The rotor core of an eight-pole servo motor is a 55 mm stack of sheets, and this is the sheet. It is pressed on a 24.04 mm shaft seat with a 5.97 mm keyway whose floor lies 10.3 mm from the axis. Eight magnets, 16 mm wide with flat backs and 3 mm thick, are bonded round each half of the core. The second row must stand 7.5° round from the first, against cogging. A 0.3 mm band goes over the magnets, and the stator's bore is 51.6 mm, with 0.5 mm of running gap wanted. The core passes 10.5 Nm at its peak, and its inertia should be low. We need 2.2 million sheets a year.

Millions of flat sheets with a magnetic job mean a progressive die and coated electrical steel, here 0.5 mm M400-50A.

Working inward from the bore, the magnets' backs lie 25.8 - 0.5 - 0.3 - 3 = 22 mm from the axis. There I put eight flats, 16.6 mm wide. Between them the sheet rises to 48.4 mm diameter, which leaves 0.7 mm shoulders that locate the magnets for bonding.

The flats are turned 3.75° from the tab. A sheet turned over on the same keyway therefore puts its flats 7.5° round, so one die serves both rows.

The 24 mm bore gives 0.04 mm of press on the seat, and a tab 5.9 mm wide and 1.5 mm high backs it up in the keyway. Eight 6 mm holes on radius 18 take out weight far from the axis and still leave 3 mm of steel to the bore.

The model, in CadQuery:

```python
"""Rotor lamination. The magnet seats stand half the skew from the tab, so the second row is the same sheet turned over."""

import math
import cadquery as cq

SHEET = 0.5
POLES, SKEW = 8, 7.5
CORE_OD, CORE_FLAT, CORE_BORE = 48.4, 22, 24
CORE_HOLE_D, CORE_HOLE_R = 6, 18  # keep the inertia low
TAB_W, TAB_H = 5.9, 1.5
MAGNET_W = 16


def polar(r, angle):
    return r * math.cos(math.radians(angle)), r * math.sin(math.radians(angle))


def turned_by(corners, angle):
    c, s = polar(1, angle)
    return [(x * c - y * s, x * s + y * c) for x, y in corners]


POCKET_HALF = MAGNET_W / 2 + 0.3
NUB_X = math.sqrt((CORE_OD / 2) ** 2 - POCKET_HALF ** 2)
CORE_OUTLINE = [c for k in range(POLES) for c in turned_by(
    [(NUB_X, -POCKET_HALF), (CORE_FLAT, -POCKET_HALF), (CORE_FLAT, POCKET_HALF), (NUB_X, POCKET_HALF)], 360 * k / POLES + SKEW / 2)]
CORE_HOLES = [polar(CORE_HOLE_R, 360 * (k + 0.5) / POLES + SKEW / 2) for k in range(POLES)]

tab = (
    cq.Workplane("XY")
    .center(0, CORE_BORE / 2 + (1 - TAB_H) / 2)
    .rect(TAB_W, TAB_H + 1)
    .extrude(SHEET)
    .edges("|Z")
    .fillet(0.3)
)

lamination = (
    cq.Workplane("XY")
    .polyline(CORE_OUTLINE)
    .close()
    .extrude(SHEET)
    .edges("|Z")
    .fillet(0.25)
    .cut(cq.Workplane("XY").circle(CORE_BORE / 2).extrude(SHEET))
    .union(tab)
    .cut(cq.Workplane("XY").pushPoints(CORE_HOLES).circle(CORE_HOLE_D / 2).extrude(SHEET))
)

result = lamination
```
